In a survey boat's steering drive, this rotating member steers the upright shaft that carries the propeller's pod, while letting it slide through for depth. Heights count from the tilt axis. The shaft is 28.575 mm in diameter, with a keyway 5.1 mm wide and 2.1 mm deep. Two 35 mm bore bearings sit at -108.5 to -101.5 and 17.8 to 24.8; a lip seal runs outside each, in a housing that ends at -116. A gear hub of 35 mm bore spans -9 to 10.5 and drives through a 5 × 3 × 16 key, with an M4 set screw at 5.75, a quarter turn from the key. A collar of 35 mm bore spans 33.8 to 53.8, with an M6 knob that must reach the shaft and an M5 set screw opposite, both at 43.8. Torque is 6 N m, 10 at peak; the propeller's thrust, far below, loads the lower bearing sideways with 1.0 kN. The cover and its bearing must lift off for service. Water and grit reach both ends. Twenty a year.

Bearings, gear and collar all take 35 mm, so one plain diameter of 34.98 mm serves them all and everything slides on from the end. The sleeve is turned from 6061-T6 tube, with both journals and the circlip's groove in one chucking, then hard anodised against grit. A coat 0.05 mm thick grows outward by half, which adds 0.05 mm to the diameter and takes as much from the bore. So the outside is turned to 34.93 mm and the bore to 28.85 mm; the sizes given here are those after coating.

It runs from -118 to 54, so the lower seal's lip stays on it. The groove lies just under the lower bearing. A circlip there and the collar above hold the sleeve without a press fit, so the cover lifts off.

The bore is 28.8 mm. Its 0.225 mm of play lets the shaft slide, and leaves a wall of 3.1 mm. The gear key's seat is 1.9 mm deep, which leaves 1.2 mm beneath: the thinnest place. At the 10 N m peak that key presses at about 32 MPa.

The second key lies in a slot right through the wall, under the collar, which traps it. Shallow seats locate the set screws, and a 6.2 mm hole passes the knob.

The model, in CadQuery:

```python
"""Steering sleeve. A slide fit in both bearings, between the collar and a circlip, so that the cover lifts off with its bearing.
One key takes the gear's torque. The other lies in a slot under the collar, and slides in the shaft's keyway"""

import cadquery as cq

BLOCK_TOP = 10
GEAR_W = 10
GEAR_Z = -9
GEAR_HUB = (45, 19.5)
SLEEVE_D, SLEEVE_BORE, SLEEVE_Z, SLEEVE_SEAT, KNOB_HOLE = 35, 28.8, (-118, 54), 1, 6.2
CIRCLIP_Z = -110.2
CIRCLIP_GROOVE = (33.9, 1.6)
GEAR_KEY = (5, 3, 16)
GEAR_KEY_SEAT = 1.9
DEPTH_KEY = (5, 5, 14)
DEPTH_KEY_R = 12.3
GASKET_T = 1
NECK_H = 21.5
THRUST_T = 1.5
COLLAR_H = 20
RUBBER_SQUEEZED = 0.8
X, Y, Z = (1, 0, 0), (0, 1, 0), (0, 0, 1)

COVER_Z = BLOCK_TOP + RUBBER_SQUEEZED * GASKET_T
COLLAR_Z = COVER_Z + NECK_H + THRUST_T
KEY_Z = COLLAR_Z + COLLAR_H / 2
GEAR_SCREW_Z = GEAR_Z + (GEAR_W + GEAR_HUB[1]) / 2
GEAR_KEY_Z = GEAR_Z + GEAR_HUB[1] / 2


def parallel_key(sizes, plane):
    return cq.Workplane(plane).slot2D(sizes[2], sizes[0]).extrude(sizes[1])


GEAR_KEY_PLANE = cq.Plane((SLEEVE_D / 2 - GEAR_KEY_SEAT, 0, GEAR_KEY_Z), xDir=Z, normal=X)
DEPTH_KEY_PLANE = cq.Plane((0, DEPTH_KEY_R + 1, KEY_Z), xDir=Z, normal=Y)

sleeve = (
    cq.Workplane("XY", origin=(0, 0, SLEEVE_Z[0]))
    .circle((SLEEVE_D - 0.02) / 2)
    .extrude(SLEEVE_Z[1] - SLEEVE_Z[0])
    .faces("<Z or >Z")
    .edges()
    .chamfer(0.8)
    .faces(">Z")
    .workplane()
    .hole(SLEEVE_BORE)
)
circlip_groove = (
    cq.Workplane("XY", origin=(0, 0, CIRCLIP_Z))
    .circle(SLEEVE_D / 2)
    .circle(CIRCLIP_GROOVE[0] / 2)
    .extrude(CIRCLIP_GROOVE[1])
)

# the set screws that keep gear and collar from sliding bear on these seats
gear_screw_seat = cq.Workplane("XZ", origin=(0, SLEEVE_D / 2, GEAR_SCREW_Z)).circle(4.1 / 2).extrude(SLEEVE_SEAT)
collar_screw_seat = cq.Workplane("YZ", origin=(SLEEVE_D / 2, 0, KEY_Z)).circle(5.1 / 2).extrude(-SLEEVE_SEAT)
knob_hole = cq.Workplane("YZ", origin=(0, 0, KEY_Z)).circle(KNOB_HOLE / 2).extrude(-SLEEVE_D)

result = (
    sleeve.cut(circlip_groove)
    .cut(parallel_key(GEAR_KEY, GEAR_KEY_PLANE))
    .cut(parallel_key(DEPTH_KEY, DEPTH_KEY_PLANE))
    .cut(gear_screw_seat)
    .cut(collar_screw_seat)
    .cut(knob_hole)
)
```
